A spray gun hangs beside a robot's tool flange, and this part carries it.

The datum is the outer face of an 8 mm shield on the flange. This part lies along a line on that face which passes the flange's axis 70 mm to one side; distances count from the point nearest the axis. Two M6 screws come through the shield at 121 and 167 mm. The gun has a flat 8 mm mounting plate. The back of that plate meets the shield's face in a crosswise line at 195.5 mm, and from there it rises outward at 66° to the shield. Its two M6 holes are 99.3 and 145.3 mm up from that line. One takes a screw, the other a hand knob.

The gun weighs 5 kg. Its centre is within 120 mm of the line and 80 mm to one side. The arm's jerks make that 150 N. Hot metal dust settles on everything. 200 a year.

Two flat faces at 66° with nothing between them call for one bent strip. I make it of mild steel, laser-cut and bent once, then drilled, tapped and painted.

The strip is 40 mm wide and 7.94 mm thick. Its outer screw in the shield is 28.5 mm short of the crosswise line, so there the jerk load bends it with up to 150 × (120 + 28.5) = 22.3 N m. Through an M6 hole the section modulus is 34 × 7.94² / 6 = 357 mm³, so the stress is 62 MPa. The sideways offset adds 12 N m of twist, about 16 MPa. That is low, as it should be for a load that never stops changing.

The inner bend radius is 12 mm, one and a half thicknesses. The straight legs are 77.5 and 148 mm long. The last hole is 16 mm from the free end.

All four holes are tapped M6 right through, so screws and knob need no nuts that could drop or clog with dust. The gun's plate lies on the outside of the bend.

The model, in OpenSCAD:

```openscad
/*
Gun hanger.

z = 0 is the shield's outer face. x = 0 is the strip's end on the shield, 105 mm from the point nearest the flange's axis, and x runs on toward the gun.
In GUN_AT, HANGER_CORNER and HANGER_START, x counts from the flange's axis instead, and is negative toward the gun. GUN_AT's z counts from the flange's face, which lies GUN_SHEET below the shield's outer face.
*/

$fn = 96;
eps = 0.1;

GUN_SHEET = 7.94;
GUN_TILT = 24;
GUN_AT = [-353, -10, 180];
GUN_REAR = 66;
HANGER_WIDE = 40;
CLAMP_Z = [76, 122];
HANGER_CORNER = GUN_AT[0] + (GUN_REAR + GUN_SHEET + (GUN_AT[2] - GUN_SHEET) * sin(GUN_TILT)) / cos(GUN_TILT);
HANGER_START = -105;
HANGER_BEND = 12;
HANGER_SETBACK = (HANGER_BEND + GUN_SHEET) * tan(45 - GUN_TILT / 2);
// distance of the corner along the gun's axis
HANGER_CORNER_Z = (HANGER_CORNER - GUN_AT[0]) * sin(GUN_TILT) + (GUN_AT[2] - GUN_SHEET) * cos(GUN_TILT);
HANGER_LEGS = [HANGER_START - HANGER_CORNER - HANGER_SETBACK,
               HANGER_CORNER_Z - HANGER_SETBACK - CLAMP_Z[0] + 16];
HANGER_ANGLE = 90 - GUN_TILT;
SHIELD_HOLES = [16, 62];
HOLE_D = 6;     // M6, tapped through

// Points of the bend at radius r, from the first leg to the second.
function bend(r) =
    let (steps = ceil($fn * HANGER_ANGLE / 360))
    [for (i = [0 : steps])
        let (a = HANGER_ANGLE * i / steps)
        [HANGER_LEGS[0] + r * sin(a), HANGER_BEND + GUN_SHEET - r * cos(a)]];

function reversed(points) = [for (i = [len(points) - 1 : -1 : 0]) points[i]];

// The strip seen from the side: x along the shield, y away from it.
module side_profile() {
    outer = bend(HANGER_BEND + GUN_SHEET);
    inner = bend(HANGER_BEND);
    leg = HANGER_LEGS[1] * [cos(HANGER_ANGLE), sin(HANGER_ANGLE)];
    polygon(concat(
        [[0, 0]],
        outer,
        [outer[len(outer) - 1] + leg, inner[len(inner) - 1] + leg],
        reversed(inner),
        [[0, GUN_SHEET]]
    ));
}

// Places children on the underside of the second leg, at its start.
module on_second_leg() {
    lift = HANGER_BEND + GUN_SHEET;
    translate([HANGER_LEGS[0], 0, lift])
        rotate([0, -HANGER_ANGLE, 0])
            translate([0, 0, -lift])
                children();
}

module holes(spots) {
    for (x = spots)
        translate([x, 0, -eps])
            cylinder(d = HOLE_D, h = GUN_SHEET + 2 * eps);
}

difference() {
    rotate([90, 0, 0])
        linear_extrude(HANGER_WIDE, center = true)
            side_profile();

    // shield holes
    holes(SHIELD_HOLES);

    // clamp holes
    on_second_leg()
        holes([for (z = CLAMP_Z) HANGER_CORNER_Z - HANGER_SETBACK - z]);
}
```
